A hose swivel needs its fixed bearing, which also centres a second pipe inside. Measure from the chamber's top face, up positive.

- Chamber: bore 49.2 mm at −4, narrowing downward 0.6° a side; a notch 6.3 mm wide and 1.65 mm deep in the face. The joint must seal at 0.4 bar.
- Journal, ABS: 39.6 mm at −30.5, widening 0.6° a side to +18.8; below, it rounds in to its foot at −33.5. It turns slowly and must not seize on grit.
- Thrust washer: 39.2 mm across, lying flat at −35, bore 33.6 mm.
- Inner pipe: 28 mm, passing through, with a ridge whose top is at −40.5.
- A nut bears down at +2.5. Its thread lets 52.6 mm pass, and above +2.5 it leaves 46.2 mm, narrowing to 45.8 mm.

Suction from the gap round the inner pipe must reach the chamber below through at least 110 mm².

A side pull on the hose loads the journal with about 510 N near its top and 410 N near its foot. Chlorinated water. 60,000 a year.

Bearing, pipe guide and seal carrier share one axis here, so one moulding does all three, and a single core forms the whole bearing. PP runs against ABS in water and withstands chlorine.

The bearing follows the journal's 0.6° taper with 0.28 mm of play a side, from the washer's floor to 17 mm above the chamber. With its 2.2 mm wall the sleeve passes inside the nut. Spread over 15 mm of length, 510 N makes about 0.84 MPa.

Eight ribs bear in the chamber's bore behind the lower end, where the 410 N arrives. Above them a groove of 46 mm takes an O-ring of 2 mm cord, squeezed by a fifth.

A flange, 52.4 mm across and 2.5 mm thick, lies on the chamber and is clamped by the nut. The dog under it sits in the notch, so the swivel can't drag the part round.

In the floor, six notches 9 mm wide lead the suction past the inner pipe. The lands between them centre the pipe.

The part in CadQuery (millimetres):

```python
"""Pipe locator. The swivel's bearing; z is the station up its axis, 195 at the chamber's top face. It also centres the inner pipe, and lets suction through to the chamber below."""

import math
import cadquery as cq

CORE_DRAFT = 0.6
WALL, LEAD_IN = 2.5, 0.5
RUNNING_PLAY = 0.3
SLIP_PLAY = 0.15
NOSE_S = 8
CHAMBER_S = 195
MOUTH_R = 24.6
MOUTH_FLANGE_H = 6
DIAPHRAGM_S = NOSE_S - MOUTH_FLANGE_H
DIAPHRAGM_L = 150
INNER_R = 14
INNER_GRIP = 16
RIDGE_R = 15.4
STOP_PLAY = 0.5
INNER_S = DIAPHRAGM_S + DIAPHRAGM_L - INNER_GRIP
LOCATOR_S = INNER_S + INNER_GRIP + WALL + STOP_PLAY
LOCATOR_WALL, LOCATOR_RIBS, CUP_FLANGE_R = 2.2, 8, 26.2
DOG_W, DOG_H = 6, 1.5  # under its flange, in a notch of the chamber's mouth: the swivel can't drag it round
O_RING_BORE = 46
GROOVE_W = 2.8
O_RING_BELOW = 4
VENTS, VENT_W, VENT_R = 6, 9, 16.8
WASHER_T = 1.5
WASHER_S = LOCATOR_S + 2 * WALL
SWIVEL_S = WASHER_S + WASHER_T
BUSH_R = 19.8
JOURNAL_PLAY = 0.25
END_PLAY = 0.7
COLLAR_TOP_T = 2.5
BUSH_PROUD = 1.5  # its gated end stands out of the bearing, so that the scar runs free
COLLAR_S1 = 217
BUSH_L = COLLAR_S1 - COLLAR_TOP_T - END_PLAY - SWIVEL_S
CUP_S = SWIVEL_S + BUSH_L - BUSH_PROUD


def slope(length, angle=CORE_DRAFT):
    return length * math.tan(math.radians(angle))


def section(corners):
    """Half the section of a round piece: corners (radius, z) or (radius, z, fillet)."""
    points = [c[:2] for c in corners]
    sketch = cq.Sketch().polygon(points + points[:1])
    for u, v, radius in (c for c in corners if len(c) > 2):
        sketch = sketch.vertices(cq.selectors.NearestToPointSelector((u, v, 0))).fillet(radius).reset()
    return sketch


def grip_rib(root, tip):
    """A rib of the locator, on +x; root and tip: crest radius, z, width."""
    ends = [
        cq.Sketch().rect(2.8, width).vertices().fillet(0.9).reset().moved(cq.Location(cq.Vector(crest - 1.4, 0, z)))
        for crest, z, width in (root, tip)
    ]
    return cq.Workplane("XY").placeSketch(*ends).loft(ruled=True)


def chamber_bore(station):
    return MOUTH_R + slope(station - CHAMBER_S + O_RING_BELOW)


def locator_dog():
    """The locator's dog. z is the station."""
    return cq.Workplane("XY", origin=(0, MOUTH_R - 1, CHAMBER_S - DOG_H)).box(
        DOG_W, CUP_FLANGE_R - MOUTH_R + 0.8, DOG_H + WALL / 2, centered=(True, False, False)
    )


def cup_radius(station):
    """The bearing bore of the locator."""
    return BUSH_R + JOURNAL_PLAY + slope(station - SWIVEL_S)


pilot, guide, groove = MOUTH_R - SLIP_PLAY - 0.1, INNER_R + RUNNING_PLAY, O_RING_BORE / 2
floor, flange, top = WASHER_S - WALL, CHAMBER_S + WALL, CUP_S
low, high = (CHAMBER_S - O_RING_BELOW + side * GROOVE_W / 2 for side in (-1, 1))
land, sleeve = low - 2, cup_radius(top) + LOCATOR_WALL
outside = [(guide + LEAD_IN, LOCATOR_S), (RIDGE_R + 0.4, LOCATOR_S), (RIDGE_R + 0.8, floor), (cup_radius(floor) + LOCATOR_WALL, floor, 1.5),
           (cup_radius(land) + LOCATOR_WALL, land), (pilot - 0.3, land), (pilot, low), (groove, low), (groove, high), (pilot, high), (pilot, CHAMBER_S),
           (CUP_FLANGE_R, CHAMBER_S), (CUP_FLANGE_R, flange), (sleeve + slope(top - flange), flange), (sleeve, top, 0.5)]
inside = [(cup_radius(top), top, 0.5), (cup_radius(WASHER_S), WASHER_S, 0.3), (guide, WASHER_S), (guide + 0.05, LOCATOR_S + LEAD_IN)]

locator = (
    cq.Workplane("XZ")
    .placeSketch(section(outside + inside))
    .revolve(360, (0, 0, 0), (0, 1, 0))
    .union(locator_dog())
)

# Ribs bear in the chamber's bore, behind the lower end of the bearing
rib = grip_rib((chamber_bore(floor) - SLIP_PLAY - 0.1, floor + 1.5, 1.9), (pilot - 0.05, land + 1.8, 2.5))
for k in range(LOCATOR_RIBS):
    locator = locator.union(rib.rotate((0, 0, 0), (0, 0, 1), 360 * k / LOCATOR_RIBS))

# Each slot makes two opposite vents
base = cq.Workplane("XY", origin=(0, 0, LOCATOR_S))
slot = (
    base.rect(3 * VENT_R, VENT_W)
    .extrude(WASHER_S - LOCATOR_S)
    .intersect(cq.Workplane("XY", origin=(0, 0, LOCATOR_S)).circle(VENT_R).extrude(WASHER_S - LOCATOR_S))
)
for k in range(VENTS // 2):
    locator = locator.cut(slot.rotate((0, 0, 0), (0, 0, 1), 360 * k / VENTS))

result = locator
```
